- The floating link of a dispensing head: it joins a miniature rail block to the plate that holds the syringe, and lets the needle yield upwards by 6 mm.
- Datum: centre of the block's mounting face; z up the needle, in mm.
- Block: 40 long, 20 wide; M3 threads, 3.2 deep, at x ±7.5, z ±8.
- Syringe plate: 8 thick, lies flat in front and reaches up to z 10. Fixed with M4 x 16 screws at x ±6, z -49 and -18.
- An M4 guide screw comes down from above, 8 in front of the datum face, at x 0. It sets the resting height and ends at z 5. A spring round it presses down with up to 4.3 N.
- A fixed bracket begins at z 26.
- Needle line: 44 in front of the datum face.
- 120 a year.

Three sets of screws meet here from two directions, so I use a solid milled block of 6061, 28 x 71 x 16 mm. The guide screw's line, 8 mm out, then falls at mid-thickness and its thread has equal walls.

The syringe plate covers the rail block's screws, so their heads must vanish. Counterbores 6.5 mm deep leave 9.5 mm under the heads. M3 x 12 screws then enter the block by 2.5 mm and cannot bottom in its 3.2 mm threads.

The top ends at z 14. After 6 mm of float it is still 6 mm below the bracket. The guide screw enters 9 mm of a 14 mm deep thread, which leaves room to adjust the height. That thread passes between the counterbores with 2.7 mm of metal on each side.

Below, four M4 threads 10 mm deep take the syringe plate. The needle stands 36 mm in front of the spring, so 4.3 N makes only 0.15 N m on the rail block.

CAD program (CadQuery, mm):

```python
"""Slider. It lies flat here: y runs up the needle and z forward, from the front face. The brief's datum is at x 0, y 177, z -16."""

import cadquery as cq

FLOAT_BLOCK_UP = 177
FLOAT_BLOCK_HOLES = [(x, z) for x in (-7.5, 7.5) for z in (-8, 8)]
SLIDER_W, SLIDER_T, SLIDER_BOTTOM, SLIDER_TOP = 28, 16, 120, 191
HOLDER_SCREWS = [(x, z) for x in (-6, 6) for z in (128, 159)]
PITCH = {3: 0.5, 4: 0.7, 5: 0.8, 6: 1}
CLEARANCE = {3: 3.4, 4: 4.5, 5: 5.5, 6: 6.6}
COUNTERBORE = {3: 6, 4: 8, 5: 10, 6: 11}
SLIDER_SINK = 6.5


def tapped(body, face, spots, d, depth):
    """Blind threads, drilled three pitches deeper."""
    body = body.copyWorkplane(face).pushPoints(spots).hole(d, depth)
    return body.copyWorkplane(face).pushPoints(spots).hole(d - PITCH[d], depth + 3 * PITCH[d])


def shifted(spots, dx=0, dy=0):
    return [(x + dx, y + dy) for x, y in spots]


def make_slider():
    front = cq.Workplane("XY")
    top = cq.Workplane("ZX", origin=(0, SLIDER_TOP, -SLIDER_T / 2))
    slider = (
        cq.Workplane("XY", origin=(0, (SLIDER_TOP + SLIDER_BOTTOM) / 2, -SLIDER_T))
        .box(SLIDER_W, SLIDER_TOP - SLIDER_BOTTOM, SLIDER_T, centered=(True, True, False))
        .edges("|Z")
        .fillet(1)
        .copyWorkplane(front)
        .pushPoints(shifted(FLOAT_BLOCK_HOLES, dy=FLOAT_BLOCK_UP))
        .cboreHole(CLEARANCE[3], COUNTERBORE[3], SLIDER_SINK)
    )
    slider = tapped(slider, front, HOLDER_SCREWS, 4, 10)
    return tapped(slider, top, [(0, 0)], 4, 14)


result = make_slider()
```
